When the bonnet of an air regulator is screwed down with 25 Nm, its turning nose must clamp a cloth-backed rubber diaphragm without dragging it round, and this ring goes between the two. Heights are from the ledge on which the diaphragm's rim lies, in a 51 mm bore: the rim is clamped to 1.6 mm and has a bead on top, 45.8 to 49.8 mm in diameter and 1.2 mm high, and the bonnet's nose stops at 4 mm, as a ring from 47.6 mm outward with 18 ribs reaching in to 42 mm. Inside, the diaphragm flexes 3 mm down and 1 mm up from a fold 40.8 mm across, together with a spring plate of 38.6 mm; 60,000 a year are needed, for oily air at 5 to 50 °C.

The ring's task is to slip against the bonnet and stay still on the rubber. Acetal does this: it slides easily on the bonnet's plastic or metal, while rubber grips it. It also resists oil, and a small ring is quickly injection moulded.

Its thickness of 2.4 mm fills the space between the 1.6 mm rim and the nose at 4 mm. At 50.6 mm outside it drops into the 51 mm bore, and its 42 mm inside diameter gives the bonnet's ribs their full width to press on, clear of the spring plate and the fold.

The underside is stepped. The outer part is cut back by 1 mm and presses the 1.2 mm bead down by 0.2 mm. The inner part stays as a lip, 45.6 mm across, just inside the bead, so pressure can't pull the rim inward out of the clamp. The lip's inner edge is rounded by 0.6 mm, because the diaphragm bends there at every stroke.

CAD program (build123d, mm):

```python
"""Slip ring; z = 0 is the underside of its lip, 1.6 mm above the ledge."""

from build123d import *

PLAY = 0.2
CHAMBER_R = 21
CLAMP_BORE = 51
RUBBER_D = CLAMP_BORE - 2 * PLAY
SLIP_T = 2.4
BEAD_R = 22.8
BEAD_H = 1


def turned(*points):
    """An outline of (radius, height) revolved about z; a third number rounds that corner."""
    with BuildPart() as part:
        with BuildSketch(Plane.XZ) as outline:
            Polygon(*[p[:2] for p in points], align=None)
            for r, z, radius in (p for p in points if len(p) == 3):
                fillet(outline.vertices().sort_by_distance((r, z, 0))[0], radius)
        revolve(axis=Axis.Z)
    return part.part


result = turned((CHAMBER_R, 0, 0.6), (BEAD_R, 0), (BEAD_R, BEAD_H), (RUBBER_D / 2, BEAD_H), (RUBBER_D / 2, SLIP_T), (CHAMBER_R, SLIP_T))
```
